- Keeps mortar splashes and dust from entering round a cabinet's service door.
- The opening is 365 × 410 mm in 1.52 mm painted sheet. Its centre is the datum.
- The door is a tray, 361 × 406 mm outside and 16 mm deep, its corners cut away by 4 mm each way, centred in the opening and flush with the outside when shut. It swings outward on pivots at its rear edge.
- Two pivot lugs stand on the sheet's inner face, centred 168.5 mm behind the datum. Each is 28 mm wide and reaches from 204 to 210.4 mm above or below it.
- At the front, a cabinet wall stands 4 mm beyond the opening's edge.
- The door must still close with one hand. Yearly need: 300.

The gap to close is 2 mm wide and the door's sides slide through it, so the seal should wipe rather than be crushed by the latch. I use one flat frame of closed-cell EPDM sponge, 4 mm thick, glued to the sheet's inner face. Closed cells don't soak up water.

Its window is 359.8 × 404.8 mm, so the sponge presses 0.6 mm against each side of the door: contact everywhere but at the lower pivot's washer and the tray's open corners, for little closing force. Behind, above and below it laps 10 mm onto the sheet for the glue. At the front the cabinet wall allows only 3.5 mm.

Two 32 × 7 mm cut-outs, from 204 to 211 mm above and below the datum, clear the pivot lugs. The sponge runs on between lug and door, 1.6 mm wide and pressed into the 1 mm there; glue holds this thin strip to the lug. At the lower lug it is parted for 7 mm, where the pivot's washer fills the slit. Sealant closes the gaps left between sponge and lugs. Cut-outs 12 mm high, open to the window, would leave slits of 1 to 2 mm at the lugs, where a little water and fine dust can pass, and would widen the holes at the tray's rear corners to about 6 × 5 mm. The tray's corners are the weak places that the seal can't close: open, they let in splashes and dust as well as water, through a hole 3.4 mm square at each. I therefore ask the door's designer to run its flanges on about 4 mm at each end, until they meet, and to have them welded shut there; the weld must also fill the hole of about 3 mm that the bends leave in the door's face, and be ground flush. The seal is drawn for that door; on one with open corners it misses its need. Laser cutting from sheet needs no die at 300 a year.

The part in CadQuery (millimetres):

```python
"""Door seal. Glued inside the shell; it bridges the door's gap and wipes on its flanges. Origin at the opening's centre, on the glued face; x toward the cabinet's front, y up, z into the cabinet."""

import cadquery as cq

FRONT_Y = 417  # inner face of the cabinet's front wall; like DOOR_Y, measured from the cabinet's rear
SEAL_LAP = 10
SEAL_WIPE = 0.6
DOOR_Y = (48, 413)
DOOR_Z = (345, 755)
DOOR_GAP = 2
SPONGE_T = 4  # the door's seal
DOOR_L, DOOR_H = DOOR_Y[1] - DOOR_Y[0] - 2 * DOOR_GAP, DOOR_Z[1] - DOOR_Z[0] - 2 * DOOR_GAP
DOOR_MID = (sum(DOOR_Y) / 2, sum(DOOR_Z) / 2)
HINGE_Y = DOOR_Y[0] + DOOR_GAP + 12
SIDES = (-1, 1)

back, front, high = -DOOR_L / 2 - DOOR_GAP - SEAL_LAP, FRONT_Y - 0.5 - DOOR_MID[0], DOOR_H / 2 + DOOR_GAP + SEAL_LAP
seal = (
    cq.Workplane("XY")
    .moveTo((back + front) / 2, 0)
    .rect(front - back, 2 * high)
    .extrude(SPONGE_T)
    .edges("|Z")
    .fillet(3)
)
opening = cq.Workplane("XY").rect(DOOR_L - 2 * SEAL_WIPE, DOOR_H - 2 * SEAL_WIPE).extrude(SPONGE_T)
lugs = (  # clears the hinge lugs; 1.6 of sponge stays between them and the door
    cq.Workplane("XY")
    .pushPoints([(HINGE_Y - DOOR_MID[0], s * (DOOR_H / 2 + 4.5)) for s in SIDES])
    .rect(32, 7)
    .extrude(SPONGE_T)
    .edges("|Z")
    .fillet(1)
)
washer = (  # parts that sponge at the lower hinge's washer
    cq.Workplane("XY")
    .moveTo(HINGE_Y - DOOR_MID[0], -DOOR_H / 2)
    .rect(7, 4)
    .extrude(SPONGE_T)
)

result = seal.cut(opening).cut(lugs).cut(washer)
```
